- Covers the axle nut of a robotic mower's wheel and finishes its face. It must push on by hand, stay on over roots, and prise off for service many times.
- Datum: the wheel hub's inner face, on the axis; z outward; mm.
- The wheel's cup, radius 26, has five catches: inner radius 24.2, undersides at z 25, tops sloping up from z 26.2 toward the cup's wall.
- Nut and shaft end fill radius 8 up to z 31.
- Behind the cap lies a coloured plate, domed to a 440 radius with its crest at z 36.8. Its radius is 85, with five notches 15 wide that reach in to radius 46, and its middle is open to radius 26.5. A band of it must stay in sight all round.
- A hole, 4.3 across, through plate and wheel at radius 58, midway between two notches, sets the cap's angle.
- Mud, sun, hosing. 200,000 yearly.

Repeated snapping asks for a tough, yielding plastic, so I mould the cap in PP, in a black grade stabilised against sunlight, since plain PP turns brittle outdoors. A thin collar on its back enters the wheel's cup. The collar's bead has a radius of 24.8 mm and slips 0.6 mm behind the catches. A long taper leads it in, and a 45° ramp on its other side lets a screwdriver prise it out without tearing it. The cap's edge lies only 0.05 mm above the plate, which would keep the blade out, so the back of the cap has a slot at the foot of one notch, 8 mm wide, 1 mm deep and 2 mm long, for a 0.8 mm blade; 1.25 mm of the edge stays above it.

The face follows the plate's dome. It is 2.3 mm thick at the edge and dished by 0.6 inside a border 2 to 3 mm wide, which grows to 4 mm at the notches' feet: with 2 mm there, the slot would end right under the dish's edge and leave only 0.65 mm of plastic between them. Its radius of 80 mm leaves 5 mm of the coloured plate in sight. Its five notches are 26 wide and reach in to radius 31.5, so the band carries on round them. The collar ends at radius 25, inside the notches, and stays hidden.

A 4 mm peg finds the hole and lines up the notches. In the mould, two jaws form the groove behind the bead.

The model, in CadQuery:

```python
"""Wheel cap. The black five-lobed cap. The grooved collar snaps behind the wheel's catches and is prised off over a 45 degree ramp; a peg sets its angle."""

import math
import cadquery as cq

DOME_R = 440
DOME_TOP = 36.8
CAP_THICK = 2.3
NOTCHES = 5
CAP_LOBES = (80, 31.5, 13, 1.5)
CATCH_R = 24.2
CATCH_Z = 25
CAP_PEG = (58, 36, 4)
PRISE_SLOT = (8, 1, 2)  # width, depth and length, for a screwdriver's 0.8 blade
DOWN = (0, 0, -1)


def lean(height, draft):
    return abs(height) * math.tan(math.radians(draft))


def polar(radius, angle):
    return radius * math.cos(math.radians(angle)), radius * math.sin(math.radians(angle))


def post(at, d, length, way, draft):
    """A round boss or core pin, d across at its start, that narrows by its draft."""
    return cq.Solid.makeCone(d / 2, d / 2 - lean(length, draft), length, cq.Vector(*at), cq.Vector(*way))


def turned(profile):
    """A ring or round body from its profile (radius, z)."""
    return cq.Workplane("XZ").polyline(profile).close().revolve(360, (0, 0), (0, 1))


def dome_z(radius, crest):
    return crest - DOME_R + math.sqrt(DOME_R**2 - radius**2)


def dome(crest, under=None, radius=120):
    """All that lies under a shallow sphere, or between it and a lower one."""
    profile = (
        cq.Workplane("XZ")
        .moveTo(0, crest)
        .threePointArc((radius / 2, dome_z(radius / 2, crest)), (radius, dome_z(radius, crest)))
    )
    if under:
        profile = profile.lineTo(radius, dome_z(radius, under)).threePointArc((radius / 2, dome_z(radius / 2, under)), (0, under))
    else:
        profile = profile.lineTo(radius, -30).lineTo(0, -30)
    return profile.close().revolve(360, (0, 0), (0, 1)).rotate((0, 0, 0), (0, 0, 1), 20)


def lobes(sizes):
    """A disc with five round-ended notches, as a tall prism."""
    radius, foot, half, corner = sizes
    notches = cq.Workplane("XY").polarArray(foot + 50, 0, 360, NOTCHES).slot2D(100, 2 * half).extrude(50)
    return (
        cq.Workplane("XY")
        .circle(radius)
        .extrude(50)
        .cut(notches)
        .edges("|Z")
        .filter(lambda e: abs(math.hypot(e.Center().x, e.Center().y) - radius) < 1e-3)
        .fillet(corner)
    )


collar, root = CATCH_R - 0.2, DOME_TOP + 0.2
radius, foot, half, corner = CAP_LOBES
width, depth, length = PRISE_SLOT

cap = dome(DOME_TOP + CAP_THICK, DOME_TOP + 0.05).intersect(lobes(CAP_LOBES))
cap = cap.cut(lobes((radius - 3, foot - 4, half + 2, corner)).intersect(dome(DOME_TOP + 6, DOME_TOP + CAP_THICK - 0.6)))

# The slot in the back, open to the notch; the dish keeps 2 clear of its end
slot = cq.Workplane("XY").box(length + 4, width, 10, centered=False).translate((foot - length, -width / 2, 30))
cap = cap.cut(slot.intersect(dome(DOME_TOP + 0.05 + depth)))

cap = cap.union(
    turned([
        (collar - 1.2, root),
        (collar + 1, root),
        (collar + 0.85, CATCH_Z + 3),
        (collar, CATCH_Z + 2),
        (collar, CATCH_Z + 0.1),
        (collar + 0.8, CATCH_Z - 0.7),
        (collar + 0.8, CATCH_Z - 1.1),
        (collar, CATCH_Z - 3),
        (collar - 1.05, CATCH_Z - 3),
    ])
)
cap = cap.union(
    cq.Workplane(obj=post((*polar(*CAP_PEG[:2]), dome_z(CAP_PEG[0], DOME_TOP) + 0.8), CAP_PEG[2], 5, DOWN, 2))
)

result = cap
```
